Along each long edge of a lifting work deck runs one of these members, 400 a year, between 3 mm end plates that stand 1,476 mm apart, the front one welded on, the rear one bolted on at assembly. Measured from the front end, the deck hangs on pivots at 39 mm and, when raised, rests on rollers at 754 mm, so the rear 722 mm is free and may carry 2 kN at its tip; six cross ribs 25 mm high meet the inner face from 109 mm on, every 269.4 mm, flush under a 2 mm floor. The outer face carries the hinges of a fold-out side at 11.5, 725.5, 750.5 and 1,464.5 mm, on an axis 35 mm below the top. The bottom face carries three pads, 20 mm high, at 14, 738 and 1,462 mm, on which the open side bears 47 mm below that axis. Hinges and pads together twist the member with up to 410 N m, outdoors.

The free rear end decides the section: 2 kN × 722 mm = 1,444 N m at the rollers. A 70 × 30 × 3 mm tube on edge has about 9,000 mm³, so it sees 160 MPa. In S355 that leaves a factor of 2.2; S235 would leave 1.5.

A closed tube is also right for the hinges and pads. Their 410 N m of twist gives 410,000 / (2 × 27 × 67 × 3) = 38 MPa, where an open channel would turn under the load.

The 70 mm height puts the hinge axis in the middle of the outer face, with flat wall above and below for the hinge welds. The 30 mm width gives the floor sheet an edge to rest on.

The tube is sawn square to 1,476 mm, with no holes. The ribs butt against it, the front end plate closes it, and the welded deck is coated as one. The rear end plate is only bolted on afterwards, and rain would creep past it into an open tube and rust it from inside. So a 3 mm cap of 63 × 23 mm, its corners rounded to 2 mm, closes that end, welded in all round before the deck is coated. It sits 3 mm inside the bore, which keeps its weld clear of the bolted plate.

The part in CadQuery (millimetres):

```python
"""Deck side, stood on end: z runs along it from the front end, y over its 70 mm height."""

import cadquery as cq

SHEET = 3
DECK_FRONT = -42
DECK_REAR = 1440
DECK_SIDE = (30, 70, 3)
CAP = (23, 63, 3)  # closes the rear end against rain
CAP_SINK = 3  # keeps the cap's weld clear of the bolted end plate
CAP_WELD = 1  # fills the gap of 0.5 round the cap and bites 0.5 into the wall


def box_section(size, length):
    w, h, wall = size
    bore = (
        cq.Workplane("XY")
        .rect(w - 2 * wall, h - 2 * wall)
        .extrude(length)
        .edges("|Z")
        .fillet(0.5 * wall)
    )
    return (
        cq.Workplane("XY")
        .rect(w, h)
        .extrude(length)
        .edges("|Z")
        .fillet(1.5 * wall)
        .cut(bore)
    )


DECK_SIDE_L = DECK_REAR - DECK_FRONT - 2 * SHEET

# the cap, drawn with its weld
cap = (
    cq.Workplane("XY", origin=(0, 0, DECK_SIDE_L - CAP_SINK - CAP[2]))
    .rect(CAP[0] + 2 * CAP_WELD, CAP[1] + 2 * CAP_WELD)
    .extrude(CAP[2])
    .edges("|Z")
    .fillet(2)
)

result = box_section(DECK_SIDE, DECK_SIDE_L).union(cap)
```
